This round rod guides one jaw of a gripper and keeps it in step with the other through a gear. At mid-stroke the gear's axis is 47 mm from the rod's free end and 13 mm to its side. The gear has 22 teeth of module 0.8 at 20 degrees, and the rod travels 7 mm each way.

The rod runs in two 10 mm bushes whose inner ends lie 25 mm either side of the gear's axis. Outside each bush sits a wiper, which is slipped over the rod's end; its lips are 9.6 mm across when free. The jaw's face is at 93 mm; its 10 mm deep seat ends in a D-shaped recess, 9.9 mm across and 2.2 mm deep, with its flat 3.83 mm from the axis on the side away from the gear. An M5 screw comes through its floor.

Opposite the gear the rod must carry a 4 x 2 mm magnet for switches. Loads are 241 N at the teeth and 10.3 N m of bending. Coolant reaches the ends; 1,000 a year.

The bushes need a hard ground surface and the coolant a stainless one, so the rod is 420, turned, hardened and ground to 9.97 mm. Ten tooth gaps are cut straight into its side before hardening. They reach 12.2 mm either side of the gear's axis at mid-stroke, and 19.2 mm with the travel, so they stay clear of the bushes.

The flat on the 9.3 mm nose does two jobs. It clocks the rod while the teeth are cut, and in the jaw it sets those teeth square to the gear.

On the back, the magnet's pocket lies in a flat 8 mm long and 2 mm deep, which keeps steel away from the magnet's sides so that its field reaches the switches. Both ends are drilled out to save mass, and the drillings stop short of the teeth.

The model, in CadQuery:

```python
"""Rack."""

import math
import cadquery as cq

PITCH = {2.5: 0.45, 3: 0.5, 4: 0.7, 5: 0.8}  # ISO metric coarse threads
DRILL_POINT = 140
LEAD = 0.3  # lead-in of small seats
SEAL_LEAD, SEAL_ANGLE = 1.5, 20  # lead-in of the free end; the nose's cone has the same angle
SEAL_RISE = SEAL_LEAD * math.tan(math.radians(SEAL_ANGLE))
PLAY = 0.03  # comes off each made shaft that runs or slips in an H7 bore
BODY_L = 76
END = BODY_L / 2
RACK_Y = 13
GAP = 8  # body to jaw
ROD = 10
ROD_L, ROD_SEAT = 103, 10  # length, and depth in the jaw
ROD_TAIL = END + GAP + ROD_SEAT - ROD_L  # the free end, counted from the gear's axis; here it is the origin, and the rod lies along +Z
ROD_THREAD = 5
ROD_THREAD_DEPTH = 11
NOSE_D, NOSE_L, NOSE_FLAT = 9.3, 2.5, 3.8  # the nose passes inside the wipers' lips, and its flat clocks the rod in the jaw
NOSE_LEAD = (ROD - PLAY - NOSE_D) / 2 / math.tan(math.radians(SEAL_ANGLE))
ROD_CORE_DEPTH = 40
TAIL_BORE = 7
RACK_TAIL = 31
MAGNET_HOLE = 4.1
MAGNET_DEPTH = 2.6
MAGNET_FLAT, MAGNET_FLAT_DEPTH = 8, 2  # keeps the rack's steel from shorting the magnet
MODULE = 0.8
TEETH = 22
PRESSURE_ANGLE = 20
PITCH_R, TOOTH_PITCH = MODULE * TEETH / 2, MODULE * math.pi
RACK_GAPS = 10  # within the stroke they reach no bush or lip


def core(thread):
    return round(thread - PITCH[thread], 2)


def point_length(d):
    return d / 2 / math.tan(math.radians(DRILL_POINT / 2))


def rod_blank(tail):
    """A ground rod with a tapped and flatted nose at the jaw's end."""
    r, nose, neck = (ROD - PLAY) / 2, NOSE_D / 2, ROD_L - NOSE_L
    bore, thread, drill = TAIL_BORE / 2, ROD_THREAD / 2, core(ROD_THREAD) / 2
    rod = (
        cq.Workplane("XZ")
        .polyline([
            (0, tail + point_length(TAIL_BORE)),
            (bore, tail),
            (bore, 0),
            (r - SEAL_RISE, 0),
            (r, SEAL_LEAD),
            (r, neck - NOSE_LEAD),
            (nose, neck),
            (nose, ROD_L),
            (thread, ROD_L),
            (thread, ROD_L - ROD_THREAD_DEPTH),
            (drill, ROD_L - ROD_THREAD_DEPTH),
            (drill, ROD_L - ROD_CORE_DEPTH),
            (0, ROD_L - ROD_CORE_DEPTH - point_length(2 * drill)),
        ])
        .close()
        .revolve(360, (0, 0, 0), (0, 1, 0))
    )
    flat = (
        cq.Workplane("YZ")
        .polyline([(r, neck), (r, ROD_L), (NOSE_FLAT - LEAD, ROD_L), (NOSE_FLAT, ROD_L - LEAD), (NOSE_FLAT, neck)])
        .close()
        .extrude(ROD, both=True)
    )
    return rod.cut(flat)


pitch_line, flank = PITCH_R - RACK_Y, math.tan(math.radians(PRESSURE_ANGLE))
deep = 1.25 * MODULE
root, mouth = TOOTH_PITCH / 4 - deep * flank, TOOTH_PITCH / 4 + deep * flank
tooth_gaps = (
    cq.Sketch()
    .rarray(1, TOOTH_PITCH, 1, RACK_GAPS)
    .polygon([(deep, -root), (deep, root), (-deep, mouth), (-deep, -mouth), (deep, -root)])
)
teeth = (
    cq.Workplane("YZ", origin=(0, pitch_line, -ROD_TAIL))
    .placeSketch(tooth_gaps)
    .extrude(ROD, both=True)
)
magnet_hole = (
    cq.Workplane("XZ", origin=(0, ROD / 2, -ROD_TAIL))
    .circle(MAGNET_HOLE / 2)
    .extrude(MAGNET_DEPTH)
)
magnet_flat = (
    cq.Workplane("XY", origin=(0, ROD / 2, -ROD_TAIL))
    .box(ROD, 2 * MAGNET_FLAT_DEPTH, MAGNET_FLAT)
)

result = rod_blank(RACK_TAIL).cut(teeth).cut(magnet_hole).cut(magnet_flat)
```
